We need the fixed axle of a hub motor for a small indoor robot, 1,200 a year. Positions run along the axle from the tyre's middle, outward positive, in mm.

- Outer bearing: bore 12, from 17 to 25. A wave washer 12.3 × 17, 1 thick when fitted, pushes on its inboard side.
- Stator hub: bore 20, from −2 to 13, must not slip at 10 N·m.
- Inner bearing: bore 15, from −23 to −14, located on its outboard side.
- Lip seal running on 15, from −30 to −25.
- Clamp from −66 to −34, with flat jaws 13 apart, which takes the whole torque.

Two leads, 4 and 3 across, come in at the inboard end, and flex there as the wheel rides up and down. Their cores must come out between inner bearing and stator hub, through a silicone sleeve 6 × 7. Over a sill the tyre puts 600 N radially on the axle at 0.

Every seat is round and coaxial, so I turn it from C45 bar, then mill the flats and drill the cable's exit. It is blackened against rust.

Diameters step up from both ends to a 24 mm collar at −4 to −2, which stops the stator hub. The hub's seat is 20.04 mm and knurled, so the bore of 20 presses on and holds the torque. Shoulders of 16.5 mm and 19 mm back up the washer and the inner bearing.

An 8 mm bore from the inboard end passes both leads, 7 mm side by side. It stops behind a 7 mm cross hole at −9, in the 19 mm neck, where 5.5 mm of wall surrounds the bore. The bore's mouth at −72 is rounded to a radius of 1 mm, because a sharp corner there would chafe the leads as they flex.

The flats, 13 mm across and 32 long, fit the clamp. At its edge the sill load gives 600 × 34 = 20.4 N·m, and the bored, flatted section of about 278 mm³ sees 73 MPa. That is low for C45.

The part in FreeCAD (millimetres):

```python
"""Motor axle. Hollow for the motor's cable"""

import math
import FreeCAD as App
import Part
from FreeCAD import Vector


def tan(degrees):
    return math.tan(math.radians(degrees))


WHEEL_X = 135
CUP_FLOOR = 17
WAVE_GAP = 1
COVER_HUB = -14
AXLE_D, AXLE_AF, AXLE_END, AXLE_BORE, AXLE_SEAT, COLLAR_Z, LEAD_Z, LEAD_HOLE = 15, 13, -72, 8, 20, (-4, -2), -9, 7
SLIDE_X = 85
CARRIER_W = 31.75


def block(x0, x1, y0, y1, z0, z1):
    return Part.makeBox(abs(x1 - x0), abs(y1 - y0), abs(z1 - z0), Vector(min(x0, x1), min(y0, y1), min(z0, z1)))


def turned(profile):
    """A body of revolution about z from corners (radius, z)."""
    points = [Vector(r, 0, z) for r, z in profile]
    face = Part.Face(Part.makePolygon(points + points[:1]))
    return face.revolve(Vector(0, 0, 0), Vector(0, 0, 1), 360)


def axle_steps():
    """From the outer end inward: seat of the 6001 bearing, its washer's shoulder, the stator hub's seat (its knurl isn't drawn), the collar, the 6002's shoulder and seat."""
    r, seat, end = AXLE_D / 2, AXLE_SEAT / 2 + 0.02, CUP_FLOOR + 8
    return [(5.5, end), (6, end - 0.5), (6, CUP_FLOOR - WAVE_GAP), (8.25, CUP_FLOOR - WAVE_GAP), (8.25, CUP_FLOOR - 2), (seat - 0.5, CUP_FLOOR - 2), (seat, CUP_FLOOR - 3), (seat, COLLAR_Z[1]),
            (12, COLLAR_Z[1]), (12, COLLAR_Z[0]), (9.5, COLLAR_Z[0]), (9.5, COVER_HUB), (r, COVER_HUB), (r, AXLE_END + 1), (r - 0.6, AXLE_END)]


AXLE_FLATS = (SLIDE_X - WHEEL_X - CARRIER_W / 2 - 0.1, SLIDE_X - WHEEL_X + CARRIER_W / 2 + 0.1)

steps, bore = axle_steps(), AXLE_BORE / 2
part = turned([(0, steps[0][1]), *steps, (bore, AXLE_END), (bore, LEAD_Z + 4), (0, LEAD_Z + 4 + bore / tan(59))])
mouth = [e for e in part.Edges if isinstance(e.Curve, Part.Circle)
         and abs(e.Curve.Radius - bore) < 1e-4 and abs(e.Curve.Center.z - AXLE_END) < 1e-4]
part = part.makeFillet(1, mouth)  # the leads flex over the bore's round mouth
for s in (1, -1):
    part = part.cut(block(s * AXLE_AF / 2, s * AXLE_D, -AXLE_D, AXLE_D, *AXLE_FLATS))
part = part.cut(Part.makeCylinder(LEAD_HOLE / 2, AXLE_SEAT, Vector(0, AXLE_SEAT, LEAD_Z), Vector(0, -1, 0)))

result = part
Part.show(result)
```
